A field robot has a short mast at its front with a run switch on top, where a person walking ahead can reach it. The cap holds the switch and covers its wiring. One is needed a year.

Datum: centre of the mast's top, x across the machine, z up.

- Mast: 20 mm round bar, with an M5 thread in its top.
- Toggle switch: M6 bush 8 mm long, with a panel nut; body 13 × 8 mm and 10 mm deep under the panel, plus 5 mm of terminals.
- Two 3 mm leads arrive from left and right, about 5 mm below the mast's top. Both end at the switch.
- Load: a push by hand.
- It must be easy to see.
- Dry weather, sun and dust.

For a single piece with a hollow underside, powder-printed PA12 needs no tool, and it can be dyed yellow.

The switch can't sit on the mast's axis, where the bar and its screw are, so it stands 19 mm to one side. That leaves 2.5 mm between its body and the bar. The cap is 70 × 30 mm, which keeps the M5 screw central.

The top is 3 mm thick, so the 8 mm bush has thread left for its nut. A rim reaches 10 mm down round the mast and the switch body. The terminals end 5 mm below it, so they need sleeves.

A 5 mm hole in each end lets in a lead. The one from the far side must pass the mast, so the rear wall is thinned to 1.6 mm there, which gives the lead 3.4 mm.

One screw holds the cap, and only its clamping stops it from turning on the round bar.

CAD program (CadQuery, mm):

```python
"""Mast cap."""

import cadquery as cq

PRINT_PLAY = 0.3
CLEAR = {2: 2.2, 3: 3.4, 4: 4.5, 5: 5.5, 6: 6.6, 8: 9}  # clearance holes, ISO 273
MAST_D = 20
MAST_CAP, SWITCH_X = (70, 30, 13), -19


l, w, h = MAST_CAP
cap = (
    cq.Workplane("XY")
    .workplane(offset=3 - h)
    .rect(l, w)
    .extrude(h)
    .edges("|Z")
    .fillet(8)
    .faces(">Z")
    .edges()
    .fillet(2)
)
pocket = (
    cq.Workplane("XY")
    .rect(l - 6, MAST_D + PRINT_PLAY)
    .extrude(-h)
    .edges("|Z")
    .fillet(4)
)
cap = cap.cut(pocket)
cap = (
    cap.faces(">Z")
    .workplane(origin=(0, 0, 3))
    .hole(CLEAR[5])
    .center(SWITCH_X, 0)
    .hole(6.2)
)
cap = cap.cut(cq.Workplane("YZ", origin=(-l / 2, 0, -5)).circle(5 / 2).extrude(l))
lead = cq.Workplane("XY", origin=(0, 0, -h)).box(
    46, w / 2 - 1.6, h, centered=(True, False, False)
)
cap = cap.cut(lead)  # a lead passes behind the mast

result = cap
```
